- Drives the centre gear of a robot's tool-turning axis from a servo motor.
- Mate: a spur gear of module 2, 100 teeth, 20° pressure angle and 16 mm face, hardened to 58 HRC. Centre distance: 150 mm.
- Datum: the motor's flange, downwards. The mate lies from 38 to 54 mm.
- Motor shaft: 24 mm across, from a shoulder at 6 mm to its end at 50 mm, with an 8 x 7 mm key and an M12 thread in its end.
- The pinion goes in on the motor, through a 110 mm bore that is 58 mm deep.
- Torque up to 32 N m, speed up to 3,762 rpm, many reversals; grease lubrication.
- Tooth grinding is not available. A 37:1 reducer follows, so backlash of 0.2 mm is allowed.
- 400 a year.

A centre distance of 150 mm at module 2 makes 150 teeth in all, so the pinion has 50. Its tips reach 104 mm and pass the 110 mm bore with 3 mm all round.

The tooth force is modest, 32 / 0.05 = 640 N, but the pitch line runs at 19.7 m/s. Unground teeth at that speed add shock loads, so the flanks need a hard skin over a tough core: 16MnCr5, finish-hobbed in two cuts, case-hardened to 61 HRC and polished. The pinion is a little harder than its mate because each of its teeth works twice as often. Each tooth is 0.08 mm thin, which also leaves room for growth in the quench.

The face is 20 mm wide and overlaps the mate by 2 mm on each side. A 48 mm hub runs up to the motor's shoulder, 50 mm in all. The pinion's end stands 6 mm past the shaft, so a screw and washer can clamp it against the shoulder. The bore is ground after hardening and has a broached keyway.

The part in build123d (millimetres):

```python
"""J4 pinion."""

import math
from collections import namedtuple
from types import SimpleNamespace as Sizes
from build123d import *

LEAD_IN = 1
Ring = namedtuple("Ring", "name bore outer width grams")
ARM_MOTOR = Sizes(name="Arm motor", side=174, flange=20, length=262, cover=24, encoder=84, encoder_high=34, spigot=114.3, circle=200, screw=12, screw_long=40,
                  shaft=35, shaft_long=79, end_screw=16, key=(10, 8, 50), keyway=3.3, rotor=100, bearing=Ring("6208", 40, 80, 18, 370), o_ring=130, kg=40,
                  plug=Sizes(name="Power plug", thread=40, pitch=1.5, d=46, long=96, out=32, reach=26, turn=180, amps=70, grams=390),
                  sold="AC servo motor 5.5 kW, 400 V, 40 N m at stall, 115 N m peak, 4000 rpm at most, with 24 V spring brake and absolute encoder")
WRIST_MOTOR = Sizes(name="Wrist motor", side=130, flange=14, length=128, cover=14, encoder=76, encoder_high=26, spigot=110, circle=150, screw=8, screw_long=30,
                    shaft=24, shaft_long=50, end_screw=12, key=(8, 7, 32), keyway=3.3, rotor=70, bearing=Ring("6006", 30, 55, 13, 120), o_ring=116, kg=10,
                    plug=Sizes(name="Wrist power plug", thread=23, pitch=1, d=26, long=66, out=24, reach=16, turn=-90, amps=30, grams=120),
                    sold="AC servo motor 2.5 kW, 400 V, 12 N m at stall, 32 N m peak, 4000 rpm at most, with 24 V spring brake and absolute encoder")
MOTOR_NOSE = 6  # spigot and shaft shoulder, from the flange
J1 = Sizes(name="J1", foot=460, hub=400, body=460, flange=520, case=(50, 112), back=55, face=85, planet=16, sun=100, hollow=84, ratio=37,
           case_circle=490, case_screw=12, case_long=50, case_count=24, hub_circle=330, hub_screw=16, hub_angles=range(0, 360, 20), drain=90, dowels=[270],
           kg=(35, 94, 7.8, 2.6, 1.6, 4.5), rated=4900, peak=12250, tilt=(34300, 78400))
J2 = Sizes(name="J2", foot=300, hub=300, body=340, flange=395, case=(10, 155), back=90, face=120, planet=18, sun=56, hollow=0, ratio=170,
           case_circle=368, case_screw=12, case_long=50, case_count=24, hub_circle=264, hub_screw=12, hub_angles=[a for a in range(0, 360, 15) if a != 270], drain=270, dowels=[],
           kg=(31, 48, 10, 2.2, 1.2, 2.6), rated=7000, peak=17500, tilt=(15000, 30000))
J3 = Sizes(name="J3", foot=224, hub=224, body=250, flange=295, case=(10, 125), back=70, face=95, planet=16, sun=56, hollow=0, ratio=170,
           case_circle=273, case_screw=10, case_long=45, case_count=24, hub_circle=200, hub_screw=12, hub_angles=[a for a in range(0, 360, 15) if a % 90 != 45 and a != 90], drain=90, dowels=[],
           kg=(13.5, 20, 4.3, 0.9, 0.85, 2.1), rated=3700, peak=9300, tilt=(7050, 14100))
J4 = Sizes(name="J4", foot=146, hub=172, body=208, flange=246, case=(8, 68), back=39, face=55, planet=8, sun=60, hollow=48, ratio=37,
           case_circle=227, case_screw=8, case_long=35, case_count=12, hub_circle=125, hub_screw=8, hub_angles=range(15, 360, 30), drain=60, dowels=[240],
           kg=(7.8, 5.9, 1.1, 0.21, 0.65, 1.3), rated=980, peak=2450, tilt=(2450, 4900))
LID = 11  # gaps and the case's lid, round the planet gears
for unit in (J1, J2, J3, J4):
    unit.top = unit.case[1] + unit.planet + LID
J1_STAGE = Sizes(unit=J1, motor=ARM_MOTOR, module=3, pinion=28, wheel=128, wide=30, web=10, pilot=180, sunk=31, collar=220, circle=200, screw=8, towards=80, pad=240, pilot_deep=10,
                 bearing=Ring("61820", 100, 125, 13, 310), seal=Ring("", 80, 100, 10, 55), tube_bore=70, tube_long=185, tube_stub=0, tube_flange=118, tube_circle=101, washer=Ring("M16", 17, 45, 6, 64))
J4_STAGE = Sizes(unit=J4, motor=WRIST_MOTOR, module=2, pinion=50, wheel=100, wide=16, web=8, pilot=70, sunk=0, collar=100, circle=86, screw=6, towards=90, pad=152, pilot_deep=58,
                 bearing=Ring("61812", 60, 78, 10, 105), seal=Ring("", 45, 62, 8, 25), tube_bore=36, tube_long=151, tube_stub=18, tube_flange=78, tube_circle=63, washer=Ring("M12", 13, 35, 5, 32))
BACKLASH = 0.08  # off each gear's teeth, with room for their growth in the quench
for stage in (J1_STAGE, J4_STAGE):
    stage.apart = stage.module * (stage.pinion + stage.wheel) / 2
    stage.wheel_z = stage.unit.top + 2 + 1.5 * stage.screw
    stage.roof = stage.wheel_z + stage.wide + 6
    stage.bearing_z = stage.roof - 2 - stage.sunk


def corners_of(profile):
    """The half section of a round piece, from (diameter, z) corners; a third number chamfers that corner."""
    spots, points = [Vector(p[0] / 2, 0, p[1]) for p in profile], []
    for k, corner in enumerate(profile):
        beside = (spots[k - 1], spots[(k + 1) % len(spots)])
        points += [spots[k] + (other - spots[k]).normalized() * corner[2] for other in beside] if len(corner) > 2 else [spots[k]]
    return points


def section(profile):
    return Face(Wire.make_polygon(corners_of(profile)))


def spun(profile):
    return Solid.revolve(section(profile), 360, Axis.Z)


Seat = namedtuple("Seat", "place d deep cast fit lead_in", defaults=(False, True))  # a round face or bore; cast: the hole that is there before


def room_of(cut):
    """What a seat or a hole takes away."""
    if isinstance(cut, Seat):
        mouth = [(cut.d, -LEAD_IN), (cut.d + 2 * LEAD_IN, 0)] if cut.fit and cut.lead_in else [(cut.d, 0)]
        return spun([(0, -cut.deep), (cut.d, -cut.deep), *mouth, (0, 0)]).moved(cut.place)
    mouth = [(cut.d, 0)]
    if cut.tap:
        mouth = [(cut.d, -cut.thread), (cut.tap, -cut.thread), (cut.tap, 0.3)]
    if cut.ream:
        mouth = [(cut.ream, -cut.deep), (cut.ream, 0)]
    if cut.sink:
        mouth = [(cut.d, (cut.d - cut.sink) / 2), (cut.sink, 0)]
    point = 0 if cut.flat else cut.d / 2 / math.tan(math.radians(59))
    return spun([(0, -cut.deep - point), (cut.d, -cut.deep), *mouth, (0, mouth[-1][1])]).moved(cut.place)


def take(*solids):
    add(list(solids), mode=Mode.SUBTRACT)


def machine(cuts):
    if cuts:
        take(*map(room_of, cuts))


Turned = namedtuple("Turned", "profile holes ground", defaults=((), ()))
PRESSURE_ANGLE = 20


def tooth_gaps(module, teeth):
    """What the hob takes from the blank; a tooth stands on +x."""
    pitch, angle = module * teeth / 2, math.radians(PRESSURE_ANGLE)
    base, root, tip = pitch * math.cos(angle), pitch - 1.25 * module, pitch + 1.1 * module

    def flank(radius, side):
        rolled = math.acos(min(base / radius, 1))
        half = (math.pi * module - 2 * BACKLASH) / (4 * pitch) + math.tan(angle) - angle - math.tan(rolled) + rolled
        return Vector(radius, 0).rotate(Axis.Z, math.degrees(half if side == 0 else math.tau / teeth - half))

    radii = [max(base, root) + (tip - max(base, root)) * k / 4 for k in range(5)]
    edges = [Edge.make_spline([flank(r, side) for r in radii]) for side in (0, 1)] + [Edge.make_line(flank(r, 0), flank(r, 1)) for r in (root, tip)]
    edges += [Edge.make_line(flank(root, side), flank(base, side)) for side in (0, 1) if root < base]
    gap = Face(Wire.combine(edges)[0])
    return [gap.rotate(Axis.Z, 360 * k / teeth) for k in range(teeth)]


def pinion_blank(stage):
    """z = 0 is the toothed end; the hub stands against the motor shaft's shoulder."""
    bore, long, wide, tip = stage.motor.shaft, stage.pad - MOTOR_NOSE - stage.wheel_z + 2, stage.wide + 4, stage.module * (stage.pinion + 2)
    return Turned([(bore, 0, 0.5), (tip, 0, 1), (tip, wide, 1), (bore + 24, wide), (bore + 24, long, 1), (bore, long, 0.5)])


def gear(blank, module, teeth, wide, motor=None):
    with BuildPart() as wheel:
        revolve(section(blank.profile), Axis.Z)
        extrude(Sketch(tooth_gaps(module, teeth)), wide, dir=(0, 0, 1), mode=Mode.SUBTRACT)
        machine(blank.holes)
        if motor:  # DIN 6885 keyway
            Box(motor.shaft / 2 + motor.keyway, motor.key[0], 4 * motor.shaft_long, align=(Align.MIN, Align.CENTER, Align.CENTER), mode=Mode.SUBTRACT)
    return wheel.part


stage = J4_STAGE

result = gear(pinion_blank(stage), stage.module, stage.pinion, stage.wide + 4, stage.motor)
```
